A slim post stands on a robot's lid and carries an arm that reaches out over people's hands. Please design the post; we build five a year.

Datum: its foot. A socket with a 10.2 mm square seat takes the lowest 34 mm, and two M3 bolts cross the post from side to side at 5.5 and 16.5 mm. The arm's axis is 296 mm up and runs forward at a right angle. The arm is a 10 mm square tube with an 8 mm bore, and an L-shaped key, 7.8 mm square, is to be glued into both. At 114 mm a sensor box is located by a 3.7 mm peg that enters from behind.

A knock puts 30 N down at 339 mm ahead of the post, or 20 N sideways there. Count on no other support. Indoors, in plain view.

Seat, arm and key all point to one section: 10 mm square aluminium tube with a 1 mm wall. The question is whether it carries the knock.

The 30 N load bends the whole post with 30 × 339 = 10.2 N·m. The full tube has 98 mm³, so 104 MPa. The peg's hole removes part of the rear wall, which is in tension, and leaves about 72 mm³, so 141 MPa. 6063-T6 yields at about 170. The hole is therefore only 4 mm and goes through the rear wall alone.

The top is cut at 45 degrees, to meet the arm in a mitre with the key inside. The bolts get 3.4 mm holes through the side walls, near the middle of the section for fore-and-aft bending.

Sawing and drilling stock tube is all it needs, and pale grey paint finishes it.

The part in CadQuery (millimetres):

```python
"""Upright.

The origin is where its axis meets the arm's, 296 mm above the foot; x runs down and y forward.
FORE is named for the robot's own axes: on this part it points to the rear.
"""

import cadquery as cq

SIDES = (-1, 1)
FORE = (0, -1, 0)
CLEAR = {2.2: 2.5, 2.5: 2.8, 3: 3.4, 3.5: 3.9, 4: 4.5, 6: 6.6}
COVER_TOP = 526
LID_T = 3
LID_Z = COVER_TOP - LID_T
PLY_T = 12
TUBE = 10
TUBE_WALL = 1
BOOM_Z = 782
SOCKET_T = 28
SOCKET_FLOOR = 3
JAW_H = 21
JAW_ROOM = 0.5
JAW_BOLTS = 11
JAW_MID = SOCKET_FLOOR + JAW_ROOM + JAW_H / 2
JAW_BOLT_Z = [JAW_MID + j * JAW_BOLTS / 2 for j in SIDES]
SOCKET_Z = LID_Z - PLY_T - SOCKET_T
MAST_Z = SOCKET_Z + SOCKET_FLOOR
UPRIGHT_L = BOOM_Z - MAST_Z
BOX_Z = 600
BOX_PEG = 4


def mitred_tube(length):
    """Square tube along x from a mitre through the origin; the short side is +y."""
    r = TUBE / 2
    bore = TUBE - 2 * TUBE_WALL
    inside = cq.Workplane("YZ", origin=(-TUBE, 0, 0)).rect(bore, bore).extrude(length + 2 * TUBE)
    return (
        cq.Workplane("XY")
        .polyline([(-r, -r), (length, -r), (length, r), (r, r)])
        .close()
        .extrude(r, both=True)
        .cut(inside)
    )


upright = (
    mitred_tube(UPRIGHT_L)
    # sets the sensor box's height
    .copyWorkplane(cq.Workplane(cq.Plane((BOOM_Z - BOX_Z, -TUBE / 2, 0), (1, 0, 0), FORE)))
    .pushPoints([(0, 0)])
    .hole(BOX_PEG, TUBE / 2)
    .copyWorkplane(cq.Workplane("XY", origin=(0, 0, TUBE / 2)))
    .pushPoints([(BOOM_Z - SOCKET_Z - z, 0) for z in JAW_BOLT_Z])
    .hole(CLEAR[3])
)

result = upright
```
